- Closes the upper front bay of a rover's body against gravel and fingers. It carries nothing.
- Datum: middle of the frame's top edge. The frame is 260 mm wide.
- A 20 mm cross rail runs along the top, centred 10 mm down. A 20 mm post stands at each side, centred 120 mm out. Both have 6 mm slots with M5 nuts that can sit anywhere along them.
- The next panel below ends 100 mm down. The rail behind that joint lies wholly below it.
- Comes off with one hand key.
- Dry, dusty use; low cost.
- One a year.

With no load to carry, 2 mm acrylic is enough, and a laser cuts outline and holes in one pass. The plate is 260 x 99.5 mm, which leaves a 0.5 mm seam above the next panel, so neither has to be trimmed to the other. The corners have a 2 mm radius.

Two screws go into the top rail, 68 mm each side of the middle. There is no rail behind the lower edge, because the one at the joint belongs to the panel below. The other two screws therefore go into the posts, 120 mm out and 33 mm above the lower edge. All four holes are 5.5 mm for M5. The nuts slide along their slots and take up what the frame is out by that way. Across a slot, as with the distance between the posts, only the play in the holes does so, 0.25 mm each way.

CAD program (OpenSCAD, mm):

```openscad
// Front upper panel. The origin is the middle of its lower edge, 99.5 mm below the frame's top edge; y runs up and z outward.

$fn = 96;

BAR = 20;
SHEET = 2;
CLEAR = 5.5;  // M5
BODY_W = 260;
BODY_H = 220;
BODY_Z = 134;
DECK_Z = BODY_Z + BODY_H;
RAIL_Y = (BODY_W - BAR) / 2;
RAIL_Z = [BODY_Z + BAR / 2, BODY_Z + BODY_H / 2, DECK_Z - BAR / 2];
SPLIT_Z = RAIL_Z[1] + BAR / 2;  // between the upper and the lower panels
SEAM = 0.5;
UPPER_H = DECK_Z - SPLIT_Z - SEAM;
UPPER_SCREWS = [[-68, UPPER_H - BAR / 2], [68, UPPER_H - BAR / 2], [-RAIL_Y, 33], [RAIL_Y, 33]];

module pierce(points, d) {
    for (p = points)
        translate(p) circle(d = d);
}

module rounded_rectangle(w, h, r) {
    translate([-w / 2, 0])
        offset(r = r) offset(delta = -r) square([w, h]);
}

linear_extrude(height = SHEET)
    difference() {
        rounded_rectangle(BODY_W, UPPER_H, 2);
        pierce(UPPER_SCREWS, CLEAR);
    }
```
